We need the underside of a push-along floor toy, 200,000 a year. It closes the drive against dust and fingers. Datum: toy centre at floor level, x right, y forward, z up.

- The frame meets you at z 16.5. At x ±35 its pegs (2 across, 2.2 long) come down at y ±42.7, and 2 mm screws go up at y ±23.3.
- The axles lie at y ±33, z 16.5. A 13 mm gear turns on each at x ±30 to ±33. Its 4.7 mm journal, at x ±38.5 to ±41.7, is carried by the frame alone. The wheel hubs begin at x ±42.
- Gearbox sleeves, 6.9 across, reach x ±14. The gearbox fills the middle down to z 5.6, and frame ribs hang to z 8.5; their outer faces lie at x ±19 in the middle and draw in to x ±11 at y ±28.
- Two 2 mm screws go up into the body at (0, -45), z 23.5, and (0, 45), z 31.5. The frame is open round both; its nearest edge is 3.4 mm from their centres.

Keep 3 mm off the floor. From y -15 to 15, stay within x ±25.6. The toy must survive drops from 850 mm.

The cover encloses and carries no wheel, so it can be a thin shell: ABS, injection moulded, 1.3 mm thick, opening straight up and down. Only the collars beside the tub, at 2.2 mm, the housings' end walls just below the tubes, at up to 1.9 mm, and the blocks under the journals, at 2.7 mm, are thicker; they cool last and may show sink marks.

A tub with its keel at z 3.6 clears the floor and leaves room under the gearbox. Half-round tubes and cup-shaped housings grow from it along both axles and end at z 16.5, where the frame supplies the other halves.

Round the gear journals the cover stands back by 0.2 mm. Its peg holes are 2.2 mm on 2 mm pegs, so it can shift by only 0.1 mm and never pinches a journal.

The screws are short and the body's bosses are high. Two hollow wells therefore rise from the keel to z 23.5 and 31.5, each with a 1.3 mm floor under which the screw head sits. Eight shorter wells in the housings take the frame's four screws and four pegs. All wells widen downward, so that the tool's pins draw out.

CAD program (CadQuery, mm):

```python
"""Lower cover. The tub round the gearbox, with the lower halves of the axle tubes and gear housings."""

import math
import cadquery as cq

POD_X, POD_Y = 35, 33
AXLE_Z = 16.5
THIN_WALL = 1.3
DRAFT = 1
RUN = 0.15
PIN_DRAFT = 0.6
CLEAR_D = 2.3
WELL_R, WELL_BORE_R = 3.15, 2.1  # tubes that sink a screw head
JOURNAL_D = 4.7
AXLE_ROOM_D = 3.7
BULKHEAD_X, BEARING_X, BEARING_W = (25.7, 27.2), 38.6, 7.4
COVER_EASE, COVER_PEG_HOLE_D = 0.2, 2.2  # the lower cover's share of each bearing stands back by more than its pegs let it shift, so that it can't pinch


def slope(angle):
    return math.tan(math.radians(angle))


SLEEVE_X = 14
SLEEVE_SEAT_R = 3.6
ARM_TUBE_R, ARM_BORE_R, ARM_X, COLLAR_R, COLLAR_X = 4, 2.65, 7, 4.8, 20
POD_R, POD_FLAT, POD_ROUND = 10, 6.5, 4.4
POD_BOSS_Y = 9.7
BELLY = [(-61, 12.5, 3, 12.7, 4.8, 14.2, 5.2), (-50, 7.5, 6, 7.8, 10, 12, 10.8), (-40, 4.4, 8, 4.7, 11.2, 8.5, 12),
         (-28, 3.6, 9.5, 3.7, 13.2, 7.5, 14), (-17, 3.6, 13, 3.7, 16.8, 7.5, 17.6), (-7, 3.6, 18, 3.7, 23.4, 8.5, 24.1),
         (5, 3.6, 18.5, 3.7, 24.2, 8.5, 25), (17, 3.6, 13, 3.7, 16.6, 7.5, 17.4), (28, 3.6, 9.5, 3.7, 13.2, 7.5, 14),
         (40, 4.4, 8, 4.7, 12, 8.5, 13), (54, 8.5, 6, 8.8, 10.5, 12.5, 11.5)]
BELLY_ENDS = (-59.8, 50.8)
CUP_WELL_Z, CUP_FLOOR_Z = 13.5, 8
BODY_SCREWS_AT = [(0, -45, 23.5), (0, 45, 31.5)]  # x, y and the z at which boss and well meet
BODY_TOP = 53


def mitre(before, point, after):
    """The way that a corner moves when both its sides move one unit to the left."""
    a = (cq.Vector(*point) - cq.Vector(*before)).normalized()
    b = (cq.Vector(*after) - cq.Vector(*point)).normalized()
    return cq.Vector(-a.y - b.y, a.x + b.x) * (1 / (1 + a.dot(b)))


def drafted(x0, x1, y0, y1, z0, z1, inset=0.0, draft=DRAFT):
    """A block that narrows from z0 toward z1."""
    end = inset + abs(z1 - z0) * slope(draft)
    return (
        cq.Workplane("XY", origin=((x0 + x1) / 2, (y0 + y1) / 2, z0))
        .rect(x1 - x0 - 2 * inset, y1 - y0 - 2 * inset)
        .workplane(offset=z1 - z0)
        .rect(x1 - x0 - 2 * end, y1 - y0 - 2 * end)
        .loft(ruled=True)
    )


def post(at, r, z0, z1, draft=DRAFT):
    """A round boss or hole of radius r at z0, which narrows toward z1."""
    height = abs(z1 - z0)
    cone = cq.Solid.makeCone(r, r - height * slope(draft), height, cq.Vector(*at, z0), cq.Vector(0, 0, z1 - z0))
    return cq.Workplane(obj=cone)


def bore(at, d, z0, z1):
    return cq.Workplane("XY", origin=(*at, z0)).circle(d / 2).extrude(z1 - z0)


def along_axle(y, r, x0, x1):
    return cq.Workplane("YZ", origin=(x0, y, AXLE_Z)).circle(r).extrude(x1 - x0)


def slab(z0, z1, reach=90):
    return cq.Workplane("XY", origin=(0, 0, z0)).rect(2 * reach, 2 * reach).extrude(z1 - z0)


def eased(rows, step):
    """Rows at even steps of y, on curves that pass through the given rows and never overshoot them."""
    rates = [[(v - u) / (b[0] - a[0]) for u, v in zip(a, b)] for a, b in zip(rows, rows[1:])]
    leans = [rates[0], *([2 * p * q / (p + q) if p * q > 0 else 0 for p, q in zip(a, b)] for a, b in zip(rates, rates[1:])), rates[-1]]
    count, out = round((rows[-1][0] - rows[0][0]) / step), []
    for i in range(count + 1):
        y = rows[0][0] + (rows[-1][0] - rows[0][0]) * i / count
        k = max(j for j in range(len(rows) - 1) if rows[j][0] <= y)
        h = rows[k + 1][0] - rows[k][0]
        t = (y - rows[k][0]) / h
        out.append([(1 + 2 * t) * (1 - t) ** 2 * a + t * (1 - t) ** 2 * h * p + t * t * (3 - 2 * t) * b + t * t * (t - 1) * h * q
                    for a, b, p, q in zip(rows[k], rows[k + 1], leans[k], leans[k + 1])])
    return out


def ridge(rows, foot_z, depth=0.0, step=5):
    """A symmetric body lofted along y, or the room depth under its skin. A row is y, crown z, pairs of x and z, foot x."""
    rows = eased(rows, step)
    halves = [[(0, r[1]), *zip(r[2:-1:2], r[3:-1:2]), (r[-1], foot_z)] for r in rows]
    wires = []
    for k, half in enumerate(halves):
        lo, hi = max(k - 1, 0), min(k + 1, len(rows) - 1)
        chain = [(-half[1][0], half[1][1]), *half, tuple(2 * a - b for a, b in zip(half[-1], half[-2]))]
        right = []
        for i, corner in enumerate(half):
            inward = mitre(*chain[i:i + 3])
            rate = (cq.Vector(*halves[hi][i]) - cq.Vector(*halves[lo][i])).dot(inward.normalized()) / (rows[hi][0] - rows[lo][0])
            moved = cq.Vector(*corner) + inward * (depth * math.hypot(1, rate))
            right.append(cq.Vector(max(moved.x, 0.3 * i) if i else 0, rows[k][0], moved.y))
        left = [cq.Vector(-p.x, p.y, p.z) for p in right]
        wires.append(cq.Wire.makePolygon(left[:0:-1] + right, close=True))
    return cq.Workplane(obj=cq.Solid.makeLoft(wires))


def beyond(origin, normal, size=160):
    """All that lies on the far side of a plane."""
    return cq.Workplane(cq.Plane(origin=origin, normal=normal)).rect(size, size).extrude(size / 2)


def pod_shell(depth=0.0):
    """The cover's half of a gear housing, or the room in it; its flat side faces the wheel."""
    rim, end = AXLE_Z + bool(depth), CUP_FLOOR_Z + depth
    return (
        post((0, 0), POD_R - depth, rim, end, 2 * DRAFT)
        .edges("<Z")
        .fillet(POD_ROUND - depth)
        .cut(beyond((POD_FLAT - depth, 0, AXLE_Z), (1, 0, -slope(DRAFT))))
        .translate((POD_X, 0, 0))
    )


def pod_room(y):
    """The room in a housing and its axle tube, less the bosses, the wheel's bearing block and the bulkhead behind the crown gear."""
    z0, z1 = AXLE_Z + 2, CUP_FLOOR_Z
    blocks = [(BEARING_X + COVER_EASE, POD_X + POD_R, y - BEARING_W / 2, y + BEARING_W / 2),
              (POD_X - POD_R, BULKHEAD_X[1] - COVER_EASE, y - POD_R, y + POD_R)]
    room = pod_shell(THIN_WALL).translate((0, y, 0))
    for way in (1, -1):
        room = room.cut(post((POD_X, y + way * POD_BOSS_Y), WELL_R - 0.1, z0, z1, -DRAFT))
    for block in blocks:
        room = room.cut(drafted(*block, z0, z1, 2 * slope(PIN_DRAFT), -PIN_DRAFT))
    return (
        room.union(along_axle(y, SLEEVE_SEAT_R, ARM_X - 2, SLEEVE_X + 0.4))
        .union(along_axle(y, ARM_BORE_R, SLEEVE_X, BULKHEAD_X[0]))
        .union(along_axle(y, AXLE_ROOM_D / 2, SLEEVE_X, POD_X))
        .union(along_axle(y, (JOURNAL_D + RUN) / 2 + COVER_EASE, POD_X, POD_X + POD_R))
    )


def belly(depth=0.0):
    body = ridge(BELLY, AXLE_Z + 3, depth)
    for y, way in zip(BELLY_ENDS, (-1, 1)):
        body = body.cut(beyond((0, y - way * depth, AXLE_Z), (0, way, -slope(3 * DRAFT))))
    return body


arms = cq.Workplane("XY")
for y in (-POD_Y, POD_Y):
    arms = (
        arms.union(pod_shell().translate((0, y, 0)))
        .union(along_axle(y, ARM_TUBE_R, COLLAR_X, POD_X - POD_FLAT))
        .union(along_axle(y, COLLAR_R, ARM_X, COLLAR_X))
    )
    for way in (1, -1):
        arms = arms.union(post((POD_X, y + way * POD_BOSS_Y), WELL_R, AXLE_Z, CUP_WELL_Z))

holes = cq.Workplane("XY")
for side in (1, -1):
    y = side * POD_Y
    holes = holes.union(pod_room(y))
    for way, d in ((side, COVER_PEG_HOLE_D), (-side, CLEAR_D)):
        at = (POD_X, y + way * POD_BOSS_Y)
        holes = holes.union(post(at, WELL_BORE_R - 0.1, AXLE_Z - THIN_WALL, CUP_FLOOR_Z - 1, -DRAFT))
        holes = holes.union(bore(at, d, CUP_WELL_Z, AXLE_Z))

wells = cq.Workplane("XY")
for x, y, z in BODY_SCREWS_AT:
    wells = wells.union(post((x, y), WELL_R, z, 0, -PIN_DRAFT))
wells = wells.cut(slab(0, AXLE_Z - 1).cut(belly(THIN_WALL / 2)))

part = (
    belly()
    .union(arms)
    .union(arms.mirror("YZ"))
    .cut(slab(AXLE_Z, BODY_TOP))
    .cut(belly(THIN_WALL))
    .union(wells)
    .cut(holes)
    .cut(holes.mirror("YZ"))
)
for x, y, z in BODY_SCREWS_AT:
    part = part.cut(post((x, y), WELL_BORE_R, z - THIN_WALL, 0, -PIN_DRAFT)).cut(bore((x, y), CLEAR_D, z - 2, z))

result = part
```
